- The driven pulley of a flat belt that also serves as a slipping clutch in a robot's track drive.
- Belt: 8 wide, 1 thick, from an 18 mm pulley at 67.6 mm centres; the speed must fall 3.37 times.
- All distances run from the shaft's 8 mm shoulder. Seat: 6.98 mm diameter, 18.5 mm long. Key: 2 × 2 × 14, from 3 to 17 mm, 0.8 mm proud. Belt's middle: 5.5 mm.
- Surrounding case: 34 mm radius up to 12.5 mm from the shoulder; beyond that only a 23 mm bore. A hole for a hex key points at the shaft 15 mm from the shoulder.
- Belt pull 72 N, torque up to 1.2 N m, about 2,000 rpm.
- Dry, inside the hull; 40 a year.

The belt's middle runs 0.5 mm outside each pulley, so a ratio of 3.37 takes 3.37 × 19 − 1 = 63 mm. With the belt on, the radius is 32.5 mm, inside the 34 mm room. The rim is 11 mm wide for an 8 mm belt and crowned by 0.5 mm on the diameter, so the belt centres itself without flanges.

It is turned from 6061, which keeps the spinning mass low. A pocket leaves a 3 mm web and a 13 mm hub that runs under the whole belt. The belt's pull thus falls within the bore's length and doesn't tip the pulley.

The key carries 1.2 / 0.0035 = 343 N. The key has 12 mm of straight flank, but the set screw's hole above it cuts 2.1 mm out of the hub's side. Over the 9.9 mm left, 0.8 mm high, that is 43 MPa. A 20 mm boss reaches into the case's bore. It holds two M3 set screws, one on the key and one square to it, 15 mm from the shoulder where the hex key can reach them.

The part in build123d (millimetres):

```python
"""Large pulley.

z = 0 is the boss's free end; the shaft's shoulder is at z = 18, so a distance from the shoulder is 18 - z.
PULLEY_X (the place of z = 0) and PULLEY_SET_X are measured along the shaft from the robot's middle; only their difference counts here.
"""

from functools import cache
from build123d import *

PULLEY_BORE = 7
PULLEY_X = 84
PULLEY_BOSS = 7
PULLEY_W = 11
PULLEY_WEB = 3
LARGE_D = 63
PULLEY_KEY = (2, 14)
PULLEY_KEY_DEPTH = 1.2
PULLEY_SET_X = 87
PULLEY_BOSS_D = 20
PULLEY_HUB_D = 13
DOWN = (Align.CENTER, Align.CENTER, Align.MAX)


def chamfered(points):
    """(radius, z) of a half section given as (diameter, z) or (diameter, z, chamfer)."""
    plain, out = [Vector(p[0] / 2, p[1]) for p in points], []
    for k, p in enumerate(points):
        sides = (plain[k - 1], plain[(k + 1) % len(plain)])
        out += [plain[k] + (s - plain[k]).normalized() * p[2] for s in sides] if len(p) > 2 else [plain[k]]
    return [(v.X, v.Y) for v in out]


def section(points):
    return Face(Wire.make_polygon([(r, 0, z) for r, z in chamfered(points)]))


def bore(diameter, depth, lead_in=0):
    """A flat-bottomed hole down from each current location."""
    Cylinder(diameter / 2, depth, align=DOWN, mode=Mode.SUBTRACT)
    if lead_in:
        Cone(diameter / 2, diameter / 2 + lead_in, lead_in, align=DOWN, mode=Mode.SUBTRACT)


def ring_pocket(inner_d, outer_d, floor, mouth, blend=0):
    """A pocket round a boss, with that radius at its floor."""
    face = section([(inner_d, floor), (outer_d, floor), (outer_d, mouth), (inner_d, mouth)])
    revolve(face.fillet_2d(blend, [v for v in face.vertices() if abs(v.Z - floor) < 0.1]) if blend else face, Axis.Z, mode=Mode.SUBTRACT)


def radial(radius, z, angle=0):
    """A place on a shaft's side: its z points outward, its x along the shaft."""
    return Rot(0, 0, angle) * Plane((radius, 0, z), (0, 0, 1), (1, 0, 0)).location


def keyway(width, reach, start, end):
    return Solid.make_box(reach, width, end - start, Plane((0, -width / 2, start)))


PULLEY_SEAT = PULLEY_BORE - 0.02
PULLEY_KEY_FLOOR, PULLEY_KEY_REACH = PULLEY_BORE / 2 - PULLEY_KEY_DEPTH, PULLEY_BORE / 2 + 1
PULLEY_L, WEB_Z, SET_TIPS = PULLEY_BOSS + PULLEY_W, PULLEY_BOSS + PULLEY_WEB, [(PULLEY_KEY_FLOOR + PULLEY_KEY[0], 0), (PULLEY_SEAT / 2, 90)]
LARGE_SET_SEATS = [radial(PULLEY_BOSS_D / 2, PULLEY_SET_X - PULLEY_X, angle) for _, angle in SET_TIPS]


def crown(diameter, start):
    return [(diameter - 0.5, start), (diameter, start + 3.5), (diameter, start + PULLEY_W - 3.5), (diameter - 0.5, start + PULLEY_W)]


LARGE_PULLEY_SECTION, LARGE_RIM_D = [(PULLEY_BORE, 0), (PULLEY_BOSS_D, 0, 0.5), (PULLEY_BOSS_D, PULLEY_BOSS), *crown(LARGE_D, PULLEY_BOSS), (PULLEY_BORE, PULLEY_L)], LARGE_D - 5


@cache
def make_large_pulley():  # keyed, with its hub under the whole belt
    with BuildPart() as pulley:
        revolve(section(LARGE_PULLEY_SECTION), Axis.Z)
        ring_pocket(PULLEY_HUB_D, LARGE_RIM_D, WEB_Z, PULLEY_L)
        add(keyway(PULLEY_KEY[0], PULLEY_KEY_REACH, 0, PULLEY_L), mode=Mode.SUBTRACT)
        with Locations(LARGE_SET_SEATS):
            bore(3, PULLEY_BOSS_D / 2)
    return pulley.part


result = make_large_pulley()
```
